Job: the housing that joins a drone's motor to its arm and shelters a motor controller 50 mm across. One design for all four corners. Origin where motor axis and arm axis cross; z up, the arm comes from −x; mm.

- Motor: seat at z 16.5, pilot 12.94, four M3 on a 25 circle, screwed from inside. Its flange is 32 across.
- Arm: a round nose of 26 ends at x −29.5. Four M3 at y ±6.5, z −4 and 7, also from inside; two 2.5 dowels at y 0, z ±10; leads through a 9 bore.
- Below: a cup, 59.8 outside, enters to z 10.5 and shoulders at z −14. Two M3 screws at radius 14.5 pull it up; they lie 31° off x, to one side or the other depending on the corner. Above its shoulder the cup's wall is cut away beyond x −26, clear of the arm's screws, and has five windows, 16.5 wide and 11 high, centred at z 1.5 and at 0, ±54 and ±108° from x.
- Three 3 mm phase leads rise at radius 22.

Loads are 24 N upward and 0.6 N m about the motor axis. The controller needs air.

The motor, the cup and the controller are all round, so the pod is a turned 6061 drum, 62 mm across, with a 1 mm wall and a 3 mm deck for the motor.

The arm's side can't be that thin. There I leave a flat inside at x −27.5, which means that the inside is finished by milling, and cut a spot face outside for the nose, so 2 mm of metal is clamped between screw heads and nose. Thrust puts 24 x 29.5 = 0.7 N m on that joint, or at most 64 N on the lower row of screws, 11 mm below the other.

Five windows of 20 x 15 mm, each over one of 16.5 x 11 mm in the cup, let air through. One lies opposite the arm, so a long key reaches all four of the arm's screws through it before the cup goes in; afterwards the edges of the cup's own window lie across the screws' axes. Twelve 9.5 mm holes in the deck, outside the motor's flange, pass air and the phase leads.

The deck has four threaded holes for the cup's two screws. Either diagonal pair serves, which lets one pod fit every corner.

The model, in CadQuery:

```python
"""Pod."""

import math
import cadquery as cq

ARM_ANGLE = 31  # between the arm and the drone's own x axis; here the cup's screws lie that far off x
CORNERS = [(-1, -1), (1, -1), (1, 1), (-1, 1)]  # signs of x and y
SIDES = (-1, 1)
CLEAR = {2: 2.4, 2.5: 2.9, 3: 3.4, 4: 4.5}  # clearance holes
DOWEL = (2.5, 6)
PIN_PLAY = 0.03


def polar(radius, angle):
    return radius * math.cos(math.radians(angle)), radius * math.sin(math.radians(angle))


def four(x, y):
    return [(sx * x, sy * y) for sx, sy in CORNERS]


POD_TOP = 16.5
MOTOR_SCREWS = [polar(12.5, a) for a in range(0, 360, 90)]  # four M3 on a 25 circle
BASE_PILOT_D = 13
POD_R, POD_WALL, POD_FOOT, POD_DECK, POD_FLAT = 31, 1, -14, 3, 27.5
POD_OUT = [(POD_R - 0.2, POD_FOOT), (POD_R, POD_FOOT + 0.2), (POD_R, POD_TOP - 1), (POD_R - 1, POD_TOP)]
POD_CABLE_HOLE = 9.5
WINDOW_ANGLES, WINDOW_Z = (0, 54, -54, 108, -108), 1.5
POD_WINDOW = (20, 15, 4.5)
POD_PORT_D, POD_PORT_ANGLES = 4, [s * 137 for s in SIDES]  # on either side of the arm's nose
POD_PORTS = [(0, WINDOW_Z + z) for z in (-9.5, 9.5)]
DECK_VENTS, DECK_VENT_D = [polar(22.3, a) for a in range(0, 360, 30)], 9.5
TIE_R = 14.5  # the cup's two long screws; either diagonal pair of holes serves
TIE_HOLES = four(*polar(TIE_R, ARM_ANGLE))
SOCKET_FACE = -29.5
SOCKET_NOSE_R = 13
SOCKET_SCREWS = [(s * 6.5, z) for s in SIDES for z in (-4, 7)]  # y, z: above and below the axis, where a key reaches them through the far window
SOCKET_DOWELS = [(0, s * 10) for s in SIDES]  # they stand the motor upright

pod = (
    cq.Workplane("XZ")
    .polyline(POD_OUT + [(BASE_PILOT_D / 2, POD_TOP), (BASE_PILOT_D / 2, POD_FOOT)])
    .close()
    .revolve(360, (0, 0, 0), (0, 1, 0))
)

beyond_flat = cq.Workplane("XY").box(10, 2 * POD_R, 4 * POD_R).translate((-POD_FLAT - 5, 0, 0))
room = (
    cq.Workplane("XY", origin=(0, 0, POD_FOOT))
    .circle(POD_R - POD_WALL)
    .extrude(POD_TOP - POD_DECK - POD_FOOT)
    .cut(beyond_flat)  # a flat seat for the arm's screws
    .edges("|Z")
    .edges("<X")
    .fillet(6.5)
)
pod = pod.cut(room)

window = (
    cq.Workplane("YZ", origin=(24, 0, WINDOW_Z))
    .rect(POD_WINDOW[0], POD_WINDOW[1])
    .extrude(10)
    .edges("|X")
    .fillet(POD_WINDOW[2])
)
for angle in WINDOW_ANGLES:
    pod = pod.cut(window.rotate((0, 0, 0), (0, 0, 1), angle))

ports = cq.Workplane("YZ", origin=(POD_R - 3, 0, 0)).pushPoints(POD_PORTS).circle(POD_PORT_D / 2).extrude(5)
for angle in POD_PORT_ANGLES:
    pod = pod.cut(ports.rotate((0, 0, 0), (0, 0, 1), angle))

pod = (
    pod.faces(">Z")
    .workplane(origin=(0, 0, 0))
    .pushPoints(DECK_VENTS)
    .hole(DECK_VENT_D, POD_DECK)
    .pushPoints(MOTOR_SCREWS)
    .hole(CLEAR[3], POD_DECK)
    .pushPoints(TIE_HOLES)
    .hole(3, POD_DECK)
)

socket_nose = cq.Workplane("YZ", origin=(SOCKET_FACE, 0, 0)).circle(SOCKET_NOSE_R + 0.05).extrude(-5)
socket_holes = (
    cq.Workplane("YZ", origin=(-POD_FLAT, 0, 0))
    .circle(POD_CABLE_HOLE / 2)
    .pushPoints(SOCKET_SCREWS)
    .circle(CLEAR[3] / 2)
    .pushPoints(SOCKET_DOWELS)
    .circle((DOWEL[0] + PIN_PLAY) / 2)
    .extrude(-5)
)
result = pod.cut(socket_nose).cut(socket_holes)
```
